The column stands inside a turbomolecular pump's bell-shaped rotor and holds the motor and magnetic bearings. Heights are in mm above its seat on the base.

- Base: 72 bore below the seat; six M5 threads on an 85 circle; a gas well begins 49.5 from the axis.
- Rotor: 71 bore, 12.5 to 89, then closing at 45°. Leave 2.
- Magnet and motor cores with their rings: one stack, 57.97 across, from 1 to 82. Leads leave it at four places, 90° apart, and run down into the base.
- Upper touchdown bearing: 37 outside, 7 ±0.01 wide, from 88 to 95; its retainer has four M3 screws on a 43.5 circle.
- Lower bearing carrier: 57.94 spigot from -11 to -8, four M3 screws on a 65 circle.
- Bearing play is only 0.12, so all seats share one axis.
- An estimated 10 W from the coils must reach the base.
- Dry nitrogen; 600 a year.

Cores and touchdown bearings must line up within a small part of 0.12 mm. One 58 mm bore therefore takes both the core stack and the lower bearing carrier. The stack goes in from below against a shoulder at 82 mm. The upper bearing has its own 37 mm seat, on a lip 2 mm thick. The seat is 6.95 mm deep, so the 7 mm bearing stands 0.05 mm proud and the retainer clamps it.

The outside is 67 mm, which leaves 2 mm to the rotor and a wall of 4.5 mm. A 7 mm chamfer at the top follows the rotor's 45° cone.

Four slots, 8 mm wide, pass through the wall for the leads, and 6 mm holes carry them on through the foot.

I turn it from 6061-T6 and mill the slots. From mid-motor to the seat, 10 W × 0.0415 m / (167 × 740e-6 m²) costs about 3 K. Stainless steel, with a tenth of the conductivity, would cost some 35 K. The 96 mm flange stops short of the gas well.

The part in CadQuery (millimetres):

```python
"""Column. Origin on the face that sits on the base."""

from math import cos, radians, sin
import cadquery as cq

EDGE = 0.5
SLIP = 0.06
PITCH = {3: 0.5, 4: 0.7, 5: 0.8, 6: 1, 8: 1.25}
CLEAR = {3: 3.4, 4: 4.5, 5: 5.5, 6: 6.6}
COLUMN_HOLES = (85, 6, 0)
YOKE_HOLES = (65, 4, 22.5)
UPPER_HOLES = (43.5, 4, 0)
WIRE_WAYS = (62.5, 4, 45)
CHANNEL_Z = 51
BASE_BORE = 72
THREAD_DEPTH = {3: 7, 4: 8, 6: 14, 8: 16}
COLUMN_Z, COLUMN_D, COLUMN_TOP_D, COLUMN_FLANGE_D, COLUMN_FLANGE_T = 40, 67, 53, 96, 6
LIP_D = 33
LIP_T = 2
WIRE_WAY = 6
WIRE_SLOT = 8
WIRE_SLOT_Z = (57.5, 122)
COLUMN_BORE = 58
CORE_RING_BORE = 54
MAGNET_OFFSET, MAGNET_CORE_H = 33, 15
MOTOR_Z = 92.5
UPPER_BEARING = (25, 37, 7)
NIP = 0.05
UPPER_RETAINER_Z = 146
COLUMN_TOP_Z, UPPER_SEAT_Z = UPPER_RETAINER_Z - NIP, UPPER_RETAINER_Z - UPPER_BEARING[2]
CORE_STOP_Z = MOTOR_Z + MAGNET_OFFSET + MAGNET_CORE_H / 2


def polar(r, angle, z=0):
    return (r * cos(radians(angle)), r * sin(radians(angle)), z)


def places(circle, z=0):
    d, count, first = circle
    return [polar(d / 2, first + 360 * k / count, z) for k in range(count)]


def boss(d, z0, z1):
    return cq.Workplane("XY", origin=(0, 0, z0)).circle(d / 2).extrude(z1 - z0)


def holes(circle, d, z0, z1):
    return cq.Workplane("XY", origin=(0, 0, z0)).pushPoints(places(circle)).circle(d / 2).extrude(z1 - z0)


def tapped(circle, size, z, way=-1, depth=None):
    """Blind threads from the face at z, drilled three pitches deeper."""
    depth = depth or THREAD_DEPTH[size]
    threads = holes(circle, size, z, z + way * depth)
    return threads.union(holes(circle, size - PITCH[size], z, z + way * (depth + 3 * PITCH[size])))


def wire_slots():
    """The column's four ways for the leads, with heights from the face that sits on the base."""
    low, high = (z - CHANNEL_Z for z in WIRE_SLOT_Z)
    ways = holes(WIRE_WAYS, WIRE_WAY, COLUMN_Z - CHANNEL_Z, low + WIRE_WAY)
    for middle in places(WIRE_WAYS, (low + high) / 2):
        plane = cq.Plane(origin=middle, xDir=(0, 0, 1), normal=(*middle[:2], 0))
        ways = ways.union(
            cq.Workplane(plane).slot2D(high - low, WIRE_SLOT).extrude(WIRE_SLOT / 2, both=True)
        )
    return ways


foot, stop, seat, top = (z - CHANNEL_Z for z in (COLUMN_Z, CORE_STOP_Z, UPPER_SEAT_Z, COLUMN_TOP_Z))

result = (
    boss(BASE_BORE - SLIP, foot, 0)
    .union(boss(COLUMN_FLANGE_D, 0, COLUMN_FLANGE_T))
    .union(boss(COLUMN_D, 0, top).faces(">Z").chamfer((COLUMN_D - COLUMN_TOP_D) / 2))
    .cut(boss(COLUMN_BORE, foot, stop))  # cores and rings are stacked against this shoulder
    .cut(boss(CORE_RING_BORE, foot, seat - LIP_T))
    .cut(boss(LIP_D, 0, top))
    .cut(boss(UPPER_BEARING[1], seat, top))
    .faces("<Z")
    .chamfer(EDGE)
    .cut(holes(COLUMN_HOLES, CLEAR[5], 0, COLUMN_FLANGE_T))
    .cut(holes(UPPER_HOLES, 3, seat - LIP_T, top))
    .cut(tapped(YOKE_HOLES, 3, foot, 1))
    .cut(wire_slots())
)
```
